This cover closes the front of a 40 mm air cylinder and guides the 25 mm rod that stops pallets. Datum: its shoulder on the body's front face; rearward is plus.

- Body: M40 x 1 thread to 12.5 mm, 38 mm bore from 18.1 to 22 mm to seal in, mouth 40.4 mm. Tightened to 120 N m; an M4 lock screw arrives radially at 15 mm.
- Conveyor plate: 45 mm opening, 10 mm thick.
- Guide ring: 35.9 x 6 mm, flush at -28 mm, turned by hand, then locked by two M4 x 4 screws at its mid-thickness.
- Bush: 25 x 28 x 30 mm, carrying 2.3 kN sideways.
- Rod seal: U-ring 25 x 33 x 5.5 mm.
- Bumper: 33.8 mm foot, 33 mm above, 3 mm high, its face at 23 mm; takes 2.6 kN.
- Number: 3,000 a year.

Everything that must run true to the rod (pilot, thread, bush seat, seal grooves) is turned in one chucking from 6061-T6 bar.

The nose is 44 mm across, the most that passes the plate's opening with 0.5 mm all round. Its 36 mm recess leaves a 4 mm wall for the ring screws' threads. The two screws sit a quarter turn apart, so together they press the ring against the far wall. Spanner flats, 40 mm across and 14 mm long, lie wholly above the plate and take the 120 N m.

The bush stops on a shoulder at 8.5 mm. The seal has a closed groove from 10.5 to 16.5 mm, and the 3.5 mm wall behind it carries the bumper. A dovetail 2 mm deep holds the bumper without glue.

The thread ends in 38.5 mm necks. The lock screw bears on the rear one, so it can't bruise the thread. The O-ring groove leaves 1.2 mm to the body's bore and so squeezes a 1.5 mm cord by a fifth.

The part in CadQuery (millimetres):

```python
"""Front cover."""

from math import cos, radians, sin, tan
import cadquery as cq

ROD_SIZE = 25
EDGE = 0.3  # broken edges
LEAD = 0.5  # lead-in of seats and spigots, across
RAMP = LEAD / tan(radians(20))  # its length where the rod or the bush enters
SEAT_PLAY = 0.1  # on the pilot's diameter
GLAND_DEPTH = 1.2
GLAND_W = 2.1
SET_THREAD = 4
SET_MOUTH = 4.4
COVER_THREAD = 40
COVER_THREAD_L = 12.5
RELIEF_END = 17.2
PILOT_BORE, COVER_END = 38, 22  # the free O-ring clears the thread's crests
BUMPER_D = 33
BUMPER_FOOT_D = 33.8
BUMPER_SUNK = 2
RECESS_D = 36
RING_SCREW_Z = 3
RING_T = 2 * RING_SCREW_Z
BUSH_SEAT_D = 28
BUSH_L = 30
ROD_SEAL_D = 33
ROD_SEAL_GROOVE_W = 6
ROD_SEAL_Z = 10.5
NOSE_D, NOSE_L = 44, 28
SPANNER_AF, SPANNER_L = 40, 14
RING_SCREW_ANGLES = (45, 135)
NECK_D, NECK_L = 38.5, 2.5  # at both ends of the thread; the lock screw bears on the rear one
PILOT_D = PILOT_BORE - SEAT_PLAY
COVER_GLAND_Z = 18.4
ROD_WAY_D = 25.4
RECESS_FLOOR = RING_T - NOSE_L
BUSH_Z = RECESS_FLOOR + LEAD
BUSH_END = BUSH_Z + BUSH_L


def half_section(*corners):
    """A turned outline from (diameter, z) corners, to be revolved about z."""
    return cq.Workplane("XZ").polyline([(d / 2, z) for d, z in corners]).close()


def band(inner_d, outer_d, z, width):
    """The section of a plain ring or groove."""
    return half_section((inner_d, z), (outer_d, z), (outer_d, z + width), (inner_d, z + width))


def radial(angle, r, z):
    """A workplane at radius r whose z points away from the axis."""
    x, y = cos(radians(angle)), sin(radians(angle))
    return cq.Workplane(cq.Plane(origin=(r * x, r * y, z), xDir=(0, 0, -1), normal=(x, y, 0)))


thread_chamfer = (COVER_THREAD - NECK_D) / 2
outside = half_section(
    (0, -NOSE_L), (NOSE_D - 2 * EDGE, -NOSE_L), (NOSE_D, EDGE - NOSE_L), (NOSE_D, 0),
    (NECK_D, 0), (NECK_D, NECK_L),
    (COVER_THREAD, NECK_L), (COVER_THREAD, COVER_THREAD_L - thread_chamfer),
    (NECK_D, COVER_THREAD_L), (NECK_D, RELIEF_END),
    (PILOT_D, RELIEF_END), (PILOT_D, COVER_END - LEAD), (PILOT_D - 2 * LEAD, COVER_END), (0, COVER_END))
bumper_floor = COVER_END - BUMPER_SUNK
inside = half_section(
    (0, -NOSE_L), (RECESS_D + 2 * EDGE, -NOSE_L), (RECESS_D, EDGE - NOSE_L), (RECESS_D, RECESS_FLOOR),
    (BUSH_SEAT_D + 2 * LEAD, RECESS_FLOOR), (BUSH_SEAT_D, RECESS_FLOOR + RAMP), (BUSH_SEAT_D, BUSH_END),
    (ROD_WAY_D, BUSH_END), (ROD_WAY_D, bumper_floor - RAMP), (ROD_WAY_D + 2 * LEAD, bumper_floor),
    (BUMPER_FOOT_D, bumper_floor), (BUMPER_D, COVER_END - EDGE), (BUMPER_D + 2 * EDGE, COVER_END), (0, COVER_END))
gland = band(PILOT_BORE - 2 * GLAND_DEPTH, PILOT_BORE, COVER_GLAND_Z, GLAND_W)
seal_groove = band(ROD_SIZE, ROD_SEAL_D, ROD_SEAL_Z, ROD_SEAL_GROOVE_W)

cover = outside.revolve(360, (0, 0, 0), (0, 1, 0))
for section in (inside, gland, seal_groove):
    cover = cover.cut(section.revolve(360, (0, 0, 0), (0, 1, 0)))

spanner_flats = (
    cq.Workplane("XY", origin=(0, 0, -NOSE_L))
    .rarray(NOSE_D, 1, 2, 1)
    .rect(NOSE_D - SPANNER_AF, NOSE_D)
    .extrude(SPANNER_L)
)
cover = cover.cut(spanner_flats)

for angle in RING_SCREW_ANGLES:
    cover = cover.copyWorkplane(radial(angle, NOSE_D / 2, RING_SCREW_Z - NOSE_L)).cskHole(
        SET_THREAD, SET_MOUTH, 90, depth=NOSE_D / 2)

result = cover
```
